Half a collar for the leg tubes of a drone's landing gear. Four of the eight on each craft close a T-piece that holds a cross tube. The other four face each other in pairs.

- Tube: 28.575 mm outside, aluminium, with a 1.2 mm wall that must not be dented.
- The mating half meets this one at a plane through the tube's axis. Two M4 screws join them, 22 mm to either side of that axis, square to the plane.
- The collar must grip the tube without slipping, although tube and pieces vary by a few hundredths.
- Pull away from the mating half: up to 810 N in a hard landing, shared by both screws.
- Outdoors, wet, up to 40 °C.
- 2400 a year.

With 2400 a year and one shape for both uses, a small mould pays. PA6-GF30 is stiff enough to clamp and softer than the tube.

The bore is 0.06 mm under the tube's diameter, and the face stops 0.5 mm short of the joint plane. Two halves therefore leave a 1 mm gap, and the screws always pull on the tube before the faces meet.

The arch is 3.5 mm thick and 26 mm long. Its ears are 4 mm thick and reach 28 mm from the axis. Each screw takes 405 N about 6 mm from the middle of the arch: 405 × 6 / 69 = 35 MPa, which this nylon bears when damp.

Tightening bends the ears too, since the gap stays open. Each screw must hold more than the 405 N, or the tube lifts in a hard landing. Ears of 4 mm allow 0.4 N m, on top of what a lock nut takes to run: 0.4 / (0.2 × 0.004) = 500 N, and 500 × 6 / 69 = 43 MPa. Even if a landing added its whole 405 N, that would make 79 MPa, and the damp nylon breaks at about 100. An M4's usual 2 N m or more would pull 2.5 kN, or 217 MPa, and break the ears.

But damp nylon creeps, and in time the screws may lose half their pull. That leaves 250 N, and the tube lifts in a hard landing: the ears as drawn are too thin. They must be 6 mm thick, the T-piece's too, and the screws 4 mm longer. Then 0.8 N m gives 0.8 / (0.2 × 0.004) = 1000 N, of which 500 N stay. The ears bear 1000 × 6 / 156 = 38 MPa, or 54 MPa with a landing's whole 405 N on top. The arch is spared most of this bending, since its edge at the gap leans on the tube. The usual 2 N m would still make 96 MPa, so the drawing must state the 0.8 N m.

The ears' corners are cut off, and the outline has 1° of draft, so the piece leaves a simple two-part mould. The screw holes are 4.5 mm and run the same way.

The model, in OpenSCAD:

```openscad
// Leg cap.

$fn = 192;

INCH = 25.4;
SIDES = [1, -1];
CLEAR = 4.5;  // M4, ISO 273 medium
DRAFT = 1;
LEG_D = 1.125 * INCH;
CLAMP_T = 3.5;
CLAMP_GAP = 0.5;
CLAMP_EAR = 22;
CAP_L = 26;
CLAMP_GRIP = 0.06;  // a collar's bore under its tube
EAR_TOP = CLAMP_GAP + CLAMP_T + 0.5;
eps = 0.001;

function lean(height, angle = DRAFT) = abs(height) * tan(angle);

// An outline at z0 that narrows toward z1.
module tapered(points, z0, z1, angle = DRAFT) {
    hull() {
        translate([0, 0, z0])
            linear_extrude(eps)
                polygon(points);
        translate([0, 0, z1 - eps])
            linear_extrude(eps)
                offset(delta = -lean(z1 - z0, angle))
                    polygon(points);
    }
}

// Half a collar for a tube along X, above the split at z = 0; its ears reach from ears[0] to ears[1].
module half_clamp(d, length, ears) {
    rotate([90, 0, 90])
        linear_extrude(2 * length, center = true)
            difference() {
                offset(r = -0.9) offset(delta = 0.9) {
                    circle(d / 2 + CLAMP_T);
                    translate([ears[0], 0])
                        square([ears[1] - ears[0], EAR_TOP]);
                }
                circle((d - CLAMP_GRIP) / 2);
                translate([-99, -99])
                    square([198, 99 + CLAMP_GAP]);
            }
}

function clamp_outline(length, ears) =
    let (x = length / 2, y0 = ears[0], y1 = ears[1])
    [[x, y0 + 7], [x - 6, y0], [6 - x, y0], [-x, y0 + 7],
     [-x, y1 - 7], [6 - x, y1], [x - 6, y1], [x, y1 - 7]];

module ear_holes(ear, d) {
    for (a = SIDES)
        translate([0, a * ear, -eps])
            cylinder(d = d, h = EAR_TOP + 2 * eps);
}

d = LEG_D;
length = CAP_L;
ear = CLAMP_EAR;
hole = CLEAR;

ears = [-ear - 6, ear + 6];

difference() {
    intersection() {
        half_clamp(d, length, ears);
        tapered(clamp_outline(length, ears), 0, d);
    }
    ear_holes(ear, hole);
}
```
